Over each rear castor of our pallet robot there is room for electrical gear. Design the shelf for it, to serve left and right.

Taking one quarter, from the robot's centre: the cross wall's face is at y = 270, the side wall's at x = 369, the end wall's at y = 506, with the outer corner cut off at 45° by about 63 mm. A splash wall closes the inner side at x = 158. The shelf's top is 145 mm above the ground; the castor's mounting rises to 130 mm beneath it. The walls have slots for tabs 30 mm wide, their upper edges level with the shelf's top: the cross wall at x = 190 and 335, 6.3 mm high, and the end wall at x = 190, 12.3 mm high, as the same wall also takes a 12 mm plate at the robot's front.

It carries a circuit board (M4, 90 × 130 mm pattern centred at 244, 376). On one side it also carries a main fuse (M4, 80 mm apart in x, at 235, 482) and a contactor (M4, 66 mm apart in y, at 337, 405). A pillar with a 12 mm spigot stands at (312, 335). The robot is hoisted by such pillars, so it may pull up with 1 kN.

Quantity: 120 a year.

Left and right differ only in what is mounted, so one flat part with all the holes serves both: turned over, it fits the other side. It is laser-cut from 6 mm S355 and powder coated with the welded frame.

Six millimetres gives the M4 threads one and a half diameters, so the units screw straight into the shelf without nuts in the cramped space over the castor. It also leaves 9 mm above the castor's mounting at its highest.

The outline fills the bay up to the walls, so the shelf doubles as the well's roof and keeps most spray off the gear. Two tabs enter the cross wall and one the end wall; they place the shelf for welding and carry load into both walls. The end wall's slot is 6 mm higher than this shelf needs, so a 6 mm packing goes under that tab to hold the shelf level until it is tacked.

The pillar's spigot drops into a 12.3 mm hole, which places it before it is welded. The hoisting pull then passes through the shelf into the walls around it.

The model, in OpenSCAD:

```openscad
// Equipment shelf. x and y from the robot's centre; z = 0 is the underside, 139 mm above the ground, or the top where the shelf is turned over.

$fn = 96;

CAP = [312, 335];
WALL_T = 4;
CORE_X = 373;
CORE_Y = 510;
CORE_CUT = 64;
BAY_Y = 266;
WELL_X = 160;
TAB_W = 30;
TAB_PLAY = 0.3;  // the frame is plugged together before it is welded
PILLAR_SPIGOT = 12;
SPLASH_X = WELL_X - 2;  // the castors' wells end here
BAY_TABS = [190, 335];
REAR_BAY_T = 6;
BOARD_AT = [244, 376];
BOARD_GRID = [90, 130];
FUSE_AT = [235, 482];
FUSE_PITCH = 80;
CONTACTOR_AT = [337, 405];
CONTACTOR_PITCH = 66;

function grid(size, at = [0, 0]) =
    [for (sy = [-1, 1], sx = [-1, 1]) at + [sx * size.x / 2, sy * size.y / 2]];

INNER_X = CORE_X - WALL_T;

BOARD_SCREWS = grid(BOARD_GRID, BOARD_AT);
FUSE_SCREWS = [for (s = [-1, 1]) FUSE_AT + [s * FUSE_PITCH / 2, 0]];
CONTACTOR_SCREWS = [for (s = [-1, 1]) CONTACTOR_AT + [0, s * CONTACTOR_PITCH / 2]];

module holes(points, d) {
    for (p = points)
        translate(p) circle(d = d);
}

module tabs(centres, size) {
    for (c = centres)
        translate(c) square(size, center = true);
}

module corner_bay() {
    y0 = BAY_Y + WALL_T;
    y1 = CORE_Y - WALL_T;
    cut = CORE_CUT - 1;

    difference() {
        union() {
            polygon([
                [SPLASH_X, y0],
                [INNER_X, y0],
                [INNER_X, y1 - cut],
                [INNER_X - cut, y1],
                [SPLASH_X, y1]
            ]);
            tabs([
                for (x = BAY_TABS) [x, y0 - WALL_T / 2],
                [BAY_TABS[0], y1 + WALL_T / 2]
            ], [TAB_W, WALL_T]);
        }
        holes([CAP], PILLAR_SPIGOT + TAB_PLAY);
        holes(BOARD_SCREWS, 4);
    }
}

module shelf() {
    linear_extrude(REAR_BAY_T)
        difference() {
            corner_bay();
            holes(concat(FUSE_SCREWS, CONTACTOR_SCREWS), 4);
        }
}

shelf();
```
